Two small LEDs on a drive's control board show the state of the field bus. They sit deep behind the front cover, and this part brings their light to its face.

- Cover: 1.5 mm thick, its front face 16.3 mm from the board, with two holes of 1.6 mm, 3.1 mm apart.
- LEDs: straight behind the holes; keep at least 1 mm over the board free for them.
- The part goes in from behind before the cover is closed. It may neither fall out forward nor drop onto the LEDs, and the line has no time to glue it.
- Indoor use, 20,000 drives a year with one part each.

Clear polycarbonate, moulded in a polished tool, gives both light guides in one piece. Two rods of 1.4 mm pass the holes with 0.1 mm all round and end flush with the cover's face. Behind it they run 15.1 mm deep and stop 1.2 mm over the board, clear of the LEDs. They taper by 0.6° toward that end so that they leave the mould.

A 1.2 mm web joins the rods just behind the cover. At 2.8 mm wide it can't pass the holes, so the part can't fall out. An arm leads from the web to a third post, 2 mm thick at its root and 4.5 mm to the side, which ends 0.1 mm from the board. Cover and board thus shut the part in with no snap and no glue. To keep it straight, the arm runs on 4 mm past the post. The post stands to one side, and if the arm ended there, the 0.1 mm of play would let the rods tip about 5° toward the board before the arm's end met the cover. That would leave 0.7 mm over the board, where the LEDs need 1 mm. With the longer arm the rods tip by only 1° and keep 1.0 mm. The web may pass a little light from one lamp to the other.

CAD program (OpenSCAD, mm):

```openscad
// Bus light pipe. z = 0 is the cover's front face, midway between the two holes; the board lies at z = -16.3.

$fn = 96;

SNUG = 0.1;
DRAFT = 1;
DECK_Y = [-79.5, -83];
MODULE_HIGH = 17;
POWER_Y = [DECK_Y[0] - MODULE_HIGH, DECK_Y[0] - MODULE_HIGH - 2];
THIN_BOARD = 1.6;
LONG_SPACER = 35;
SHORT_SPACER = 7;
INTERFACE_Y = [POWER_Y[1] - LONG_SPACER, POWER_Y[1] - LONG_SPACER - THIN_BOARD];
UNIT_BACK = INTERFACE_Y[1] - SHORT_SPACER;
UNIT_WALL = 1.5;
UNIT_FRONT = -164;
UNIT_SLEEVE = [6, 3];
SHIELD_THICK = 1;
BASE_Y = [UNIT_BACK - SHIELD_THICK, UNIT_BACK - SHIELD_THICK - UNIT_WALL];
CONTROL_Y = [BASE_Y[0] - UNIT_SLEEVE[1], BASE_Y[0] - UNIT_SLEEVE[1] - THIN_BOARD];
LAMPS = [[78.8, 324.8, 1.6], [78.8, 321.7, 1.6], [78.8, 232.5, 3], [78.8, 228.8, 3]];  // x, z, diameter
// the light pipes end over their LEDs; a prop's diameter and place
LAMP_FOOT = -148.9;
PIPE_WEB = 1.2;
PIPE_TAPER = [0.6, 4];
PIPE_PROP = [2, -4.5];
PIPE_STAY = 4;  // how far the arm runs on past the prop; its end meets the cover before the light pipes tip onto their LEDs

face = UNIT_FRONT;
taper = PIPE_TAPER[0];

d = LAMPS[0][2];
pitch = LAMPS[0][1] - LAMPS[1][1];
back = -UNIT_WALL - PIPE_WEB;
prop = PIPE_PROP[0];
aside = PIPE_PROP[1];

// The web that joins the light pipes and the prop, with the arm that runs on past the prop.
module web() {
    translate([0, 0, back])
        linear_extrude(PIPE_WEB) {
            hull()
                for (y = [-pitch / 2, pitch / 2])
                    translate([0, y]) circle(d = d + PIPE_WEB);
            hull()
                for (x = [aside - PIPE_STAY, 0])
                    translate([x, 0]) circle(d = prop);
        }
}

// A prop that narrows down to the control board.
module prop_leg() {
    high = back - (face - CONTROL_Y[1] + SNUG);
    translate([aside, 0, back])
        mirror([0, 0, 1])
            cylinder(h = high, r1 = prop / 2, r2 = prop / 2 - high * tan(DRAFT));
}

// A light pipe, straight through the wall and the web, then tapered down to its LED.
module light_pipe() {
    r = d / 2 - SNUG;
    end = face - LAMP_FOOT;
    rotate_extrude()
        polygon([
            [0, end],
            [r - (back - end) * tan(taper), end],
            [r, back],
            [r, 0],
            [0, 0]
        ]);
}

union() {
    web();
    prop_leg();
    for (y = [-pitch / 2, pitch / 2])
        translate([0, y, 0]) light_pipe();
}
```
